A front wheel module hangs under the robot's frame on a pair of uprights, and this is that upright. With two modules, we need 40 a year.

Datum is the top of the steering plate, on the steering axis; x runs along the robot. The frame's underside is 218 mm above it. Both plates have countersunk M6 holes at x = -12, 8, 28 and 48, y = ±44.5. Between the uprights stands an actuator with a flange 75 mm square. Outside them a printed shroud has its inner face at y = ±55 and is held by M4 screws at x = 1 and 35, 116 mm up.

The floor is 234 mm below the datum. There the wheel takes 720 N upward, 300 N sideways and 350 N fore and aft.

Sawn flat bar suits this piece: 80 × 12 mm in 6061-T6, cut to 218 mm, then drilled, tapped and anodised. The thickness comes from the room. From the actuator's flange to the shroud there are 17.5 mm; centred on the screws, 12 mm of bar leaves 1 mm inside and 4.5 mm outside.

The broad side lies along the robot and takes the braking force. Sideways the pair works as a frame: each bar bends with 150 N × 109 mm = 16 N m, or 8.5 MPa.

Each end has four M6 threads, 18 mm deep, with 3 mm of metal on either side. The two M4 threads for the shroud go right through, so one piece serves on either side of the module.

The model, in build123d:

```python
"""Pillar. Two of these join a front module to the frame plate.
The origin is the middle of its foot: x = 18, y = 44.5 or -44.5 from the brief's datum, at the same height"""

from collections import namedtuple
from functools import cache
from build123d import *

DECK_Z, DECK_T = 470, 6
FRAME_T = 12
FRAME_Z = DECK_Z - DECK_T - FRAME_T
STEER_Z = 224
STEER_T = 10
STEER_TOP = STEER_Z + STEER_T
PILLAR_W, PILLAR_T, PILLAR_X, PILLAR_Y, PILLAR_SCREW_X = 80, 12, 18, 44.5, (-30, -10, 10, 30)
PILLAR_H = FRAME_Z - STEER_TOP
SHROUD_HALF = 58
SHROUD_SIDE_SCREW = (17, 350)
PITCH = {2.5: 0.45, 3: 0.5, 4: 0.7, 5: 0.8, 6: 1, 8: 1.25, 12: 1}
TAP_DRILL = {2.5: 2.05, 3: 2.5, 4: 3.3, 5: 4.2, 6: 5, 8: 6.8, 12: 11}
POINT = 0.3  # height of a 118 degree point over its diameter
Bore = namedtuple("Bore", "place d depth tap thread sink reamed", defaults=(0, 0, 0, False))
UP = Rot()
DOWN = Rot(180, 0, 0)
TO_Y = Rot(-90, 0, 0)
FROM_Y = Rot(90, 0, 0)


def spots(points, facing=UP):
    """Mouths of holes: each has its z axis out of the metal."""
    return [Pos(*p) * facing for p in points]


def tapped(m, thread, places):
    return [Bore(p, TAP_DRILL[m], thread + 3 * PITCH[m], m, thread) for p in places]


def tapped_through(m, thickness, places):
    return tapped(m, thickness + 2 * PITCH[m], places)


def moved(frame, places):
    return [frame * p for p in places]


def lifted(places, height):
    return [p * Pos(0, 0, height) for p in places]


def spun(points):
    """The solid that a list of (radius, z) corners sweeps about z."""
    return Solid.revolve(Face(Wire.make_polygon([(r, 0, z) for r, z in points])), 360, Axis.Z)


@cache
def drilled_room(d, depth, tap, thread, sink, _reamed):
    """What drill, countersink and tap take out; a thread stands at its major diameter."""
    wall = [(tap / 2, 0), (tap / 2, -thread), (d / 2, -thread)] if tap else [(sink / 2, 0), (d / 2, (d - sink) / 2)] if sink else [(d / 2, 0)]
    return spun([(0, 0), *wall, (d / 2, -depth), (0, -depth - POINT * d)])


def drill(holes):
    add([drilled_room(*h[1:]).moved(h.place) for h in holes], mode=Mode.SUBTRACT)


def block(xs, ys, zs, mode=Mode.ADD):
    with Locations(Pos(sum(xs) / 2, sum(ys) / 2, sum(zs) / 2)):
        Box(*(abs(b - a) for a, b in (xs, ys, zs)), mode=mode)


def flat(points, z=0):
    return spots([(x, y, z) for x, y in points])


def under(points):
    return spots([(x, y, 0) for x, y in points], DOWN)


def shroud_side_screws(side):
    step, z = SHROUD_SIDE_SCREW
    return spots([(PILLAR_X + x, side * SHROUD_HALF, z) for x in (-step, step)], TO_Y if side > 0 else FROM_Y)


SHROUD_BOSS = SHROUD_HALF - PILLAR_Y - PILLAR_T / 2


def pillar_holes(height):
    return (tapped(6, 18, flat([(x, 0) for x in PILLAR_SCREW_X], height) + under([(x, 0) for x in PILLAR_SCREW_X]))
            + tapped_through(4, PILLAR_T, moved(Pos(-PILLAR_X, -PILLAR_Y, -STEER_TOP), lifted(shroud_side_screws(1), -SHROUD_BOSS))))


height = PILLAR_H

with BuildPart() as pillar:
    block((-PILLAR_W / 2, PILLAR_W / 2), (-PILLAR_T / 2, PILLAR_T / 2), (0, height))
    drill(pillar_holes(height))

result = pillar.part
```
